Loose wires, a bundle of about 10 mm, run down through the hollow waist drive of a robot arm, where the drive's input shaft spins at up to 4300 rpm. Something must keep them off it. Use the top of the arm's 8 mm thick floor as datum, measuring downward. The floor has a 30 mm bore, widened to 41 mm over its lowest 2 mm. Below it the drive's output face, bolted to the floor, has a 35.9 mm opening. The spinning bore is 29 mm, widens to 42 mm at 67.5 mm and ends at 75 mm. The wires twist by ±180° as the arm turns. One per arm, 25 a year, for a cleanroom.

The liner is a tube fixed in the floor, so it turns slowly with the arm while the shaft spins round it. Outside it measures 27.5 mm, which leaves 0.75 mm all round in the 29 mm bore. It is 76 mm long and ends 1 mm beyond the last spinning edge.

A 24 mm bore leaves the 10 mm bundle room to twist, with a wall of 1.75 mm. Both mouths are chamfered for the wires.

The head is 30.08 mm, a light press in the 30 mm bore. A press fit in plastic can relax, so a 40 mm collar sits in the widened part. The output face below it, open only to 35.9 mm, keeps it from dropping.

Acetal is smooth against wire insulation and turns cleanly from bar, which suits 25 pieces.

The part in build123d (millimetres):

```python
"""J1 liner."""

from collections import namedtuple
from build123d import *

LEAD_IN = 0.5  # chamfer on the head's rim and in the tube's lower mouth
Hollow = namedtuple("Hollow", "flange thick pcd body length output output_pcd seal depth tail bore shaft end end_pcd")
J1_GEAR = Hollow(115, 9, 102, 90, 21, 76, 57, 98, 27.5, 33.5, 29, 35, 42, 35.5)
LINER, LINER_HEAD, LINER_COLLAR = 76, 8, 2
LINER_PRESS = 0.08
FROM_Y = Rot(90, 0, 0)


def outline(*corners):
    """A sketch through corners (x, y) or (x, y, radius)."""
    if sum(a[0] * b[1] - a[1] * b[0] for a, b in zip(corners, corners[1:] + corners[:1])) < 0:
        corners = corners[::-1]
    with BuildSketch() as sketch:
        Polygon(*(c[:2] for c in corners), align=None)
        for x, y, radius in (c for c in corners if len(c) > 2 and c[2]):
            fillet(sketch.vertices().sort_by_distance((x, y, 0))[0], radius)
    return sketch.sketch


def turned(*profile, place=Pos(), mode=Mode.ADD):
    """Revolves corners (diameter, z) or (diameter, z, radius) about z."""
    sketch = outline(*((c[0] / 2, *c[1:]) for c in profile))
    revolve(place * FROM_Y * sketch, Axis(place.position, Plane(place).z_dir), mode=mode)


gear = J1_GEAR

head, collar, tube, bore, back = gear.bore + 1 + LINER_PRESS, gear.shaft + 5, gear.bore - 1.5, gear.bore - 5, LINER_HEAD - LINER_COLLAR
with BuildPart() as part:
    turned((bore + 2, 0), (head - 1, 0), (head, LEAD_IN), (head, back), (collar, back), (collar, LINER_HEAD - 0.2), (tube, LINER_HEAD - 0.2), (tube, LINER),
           (bore + 1, LINER), (bore, LINER - LEAD_IN), (bore, 1))

result = part.part
```
